- It holds the open end of a felt filter bag on the lid of a pool cleaner, tight enough that dirt can't slip past. It stays with the bag, and comes off and on by hand.
- Datum: centre of the lid's underside, z up.
- The lid's upright rim: 272.2 × 206.2 mm outside at z 21, tapering in by 0.6° upward. The 1.5 mm felt lies round it, down to z 21.
- Catches on the rim's long sides: x ±60, 14 mm wide, undersides at z 13.1, crests at y ±104.1.
- Ribs of the lid offer a seat at z 21 and back the frame at x ±139.75 and y ±106.75.
- Ribs in the hull come down to z 34.3 above it.
- Load: water flowing upward tries to lift the bag off.
- Chlorinated water, daily emptying, 6,000 a year.

A ring that must flex at its hooks every day suits polypropylene, moulded in one piece. The ring is 2.4 mm thick at its lower edge and stands from z 21 to z 34, so it rests on the lid's ribs and ends 0.3 mm under the hull's. With the lid shut, those ribs stop the flow from lifting it.

Inside it measures 274.4 × 208.4 mm. The gap to the rim is 1.1 mm at the lower edge and 1.2 mm at z 28, so the 1.5 mm felt is squeezed all round and seals.

The ring is sewn to the felt. A plain ring, over 2 mm thick up to its top, would be too much for the machines that sew felt bags. So above z 28 its inside steps out, which leaves a band about 1 mm thick and 6 mm high for the seam; the needle pierces it with the felt. The outside has no step, or the ring could slip past the hull's ribs. At the band the gap to the rim is 2.4 mm or more, which leaves room for the thread. Below the band the felt is squeezed over a height of 7 mm all round.

Four hooks, 14 mm wide, reach down past the catches. Each barb overlaps its catch by 0.7 mm, and its sloping foot pushes the hook outward on the way down. Over 8 mm of free length and 1.8 mm of thickness the strain is 1.5 × 1.8 × 0.7 / 8² = 3 %, which PP stands repeatedly.

CAD program (build123d, mm):

```python
"""Bag frame. The lid's underside, z 0 in the brief, lies at z = 15 here."""

import math
from functools import cache
from build123d import *

DRAFT, PIN_DRAFT = 1, 0.6
SIDES = (1, -1)
RIM_X = 136
RIM_Y = 103
BAG_T = 1.5
BAG_HEM = 36
FRAME_T, FRAME_TOP, FRAME_GRIP, HOOK_X, HOOK_W, HOOK_Z, HOOK_BARB = 2.4, 49, 0.3, 60, 14, 28, 0.7
BAND_Z, BAND_STEP = 43, 1.25  # foot of the seam's band, and how far its inside lies outside the frame's
FRAME_X, FRAME_Y = RIM_X + BAG_T - FRAME_GRIP, RIM_Y + BAG_T - FRAME_GRIP  # inside of the bag's frame


def lean(height, degrees=DRAFT):
    return abs(height) * math.tan(math.radians(degrees))


def plan(half_x, half_y, radius, bow=0):
    """A rounded rectangle whose two ends may bow outward."""
    y = half_y - bow
    end = lambda s: Edge.make_three_point_arc((s * half_x, s * y), (0, s * half_y), (-s * half_x, s * y)) if bow else Edge.make_line((s * half_x, s * y), (-s * half_x, s * y))
    face = Face(Wire([Edge.make_line((half_x, -y), (half_x, y)), end(1), Edge.make_line((-half_x, y), (-half_x, -y)), end(-1)]))
    return face.fillet_2d(radius, face.vertices())


def stacked(rows, ruled=True):
    """A solid through plans, each at its height."""
    return Solid.make_loft([Pos(0, 0, z) * plan(*sizes).outer_wire() for z, *sizes in rows], ruled)


def tub(half_x, half_y, radius, z0, z1, draft=DRAFT):
    """A rounded block of this size at z0, which narrows toward z1."""
    less = lean(z1 - z0, draft)
    return stacked(sorted([(z0, half_x, half_y, radius), (z1, half_x - less, half_y - less, max(radius - less, 0.3))]))


def outline(points):
    """A face through corners (u, v) or (u, v, radius)."""
    face = Face(Wire.make_polygon([p[:2] for p in points]))
    for u, v, *radius in points:
        if radius and radius[0]:
            face = face.fillet_2d(radius[0], [face.vertices().sort_by_distance((u, v, 0))[0]])
    return face if face.normal_at().Z > 0 else -face


def slab(face, z0, z1, draft=0):
    """A face raised from z0 to z1, narrowing on its way."""
    face = Pos(0, 0, z0) * face
    if not draft:
        return Solid.extrude(face, (0, 0, z1 - z0))
    return Solid.extrude_taper(face if z1 > z0 else -face, (0, 0, z1 - z0), draft)


def block(x0, x1, y0, y1, z0, z1, draft=0):
    """A box of this size at z0, which narrows toward z1."""
    less = lean(z1 - z0, draft)
    rim = lambda z, d: Wire.make_polygon([(x0 + d, y0 + d, z), (x1 - d, y0 + d, z), (x1 - d, y1 - d, z), (x0 + d, y1 - d, z)])
    if draft:
        return Solid.make_loft([rim(z0, 0), rim(z1, less)], True)
    return Solid.make_box(x1 - x0, y1 - y0, abs(z1 - z0), Plane((x0, y0, min(z0, z1))))


ACROSS = Plane.YZ.location  # a sketch in (y, z) whose third direction is x
TURNS = [Rot(0, 0, 0), Rot(0, 0, 180)]


def hook_places():
    return [turn * Pos(s * HOOK_X, 0) for turn in TURNS for s in SIDES]


@cache
def make_bag_frame():
    """Sewn round the bag's hem. It squeezes the felt against the lid's rim, and four hooks snap under the rim's beads."""
    x, y = FRAME_X, FRAME_Y
    barb, foot = y - 0.1 - HOOK_BARB, HOOK_Z - 4
    with BuildPart() as frame:
        add(tub(x + FRAME_T, y + FRAME_T, FRAME_T + 0.5, BAG_HEM, FRAME_TOP, PIN_DRAFT))
        add(tub(x, y, 0.5, BAG_HEM, FRAME_TOP, -PIN_DRAFT), mode=Mode.SUBTRACT)
        # A band about 1 mm thick, which the needle pierces with the felt
        add(tub(x + BAND_STEP, y + BAND_STEP, 0.5 + BAND_STEP, BAND_Z, FRAME_TOP, -PIN_DRAFT), mode=Mode.SUBTRACT)
        hook = outline([(y, BAG_HEM), (y - 0.1, HOOK_Z), (barb, HOOK_Z), (barb, HOOK_Z - 0.8), (y + 0.4, foot), (y + 1.6, foot), (y + 1.8, BAG_HEM)])
        add([at * (ACROSS * slab(hook, -HOOK_W, HOOK_W) & block(-HOOK_W / 2, HOOK_W / 2, y - 3, y + 4, BAG_HEM, foot, DRAFT)) for at in hook_places()])
    return frame.part


result = make_bag_frame()
```
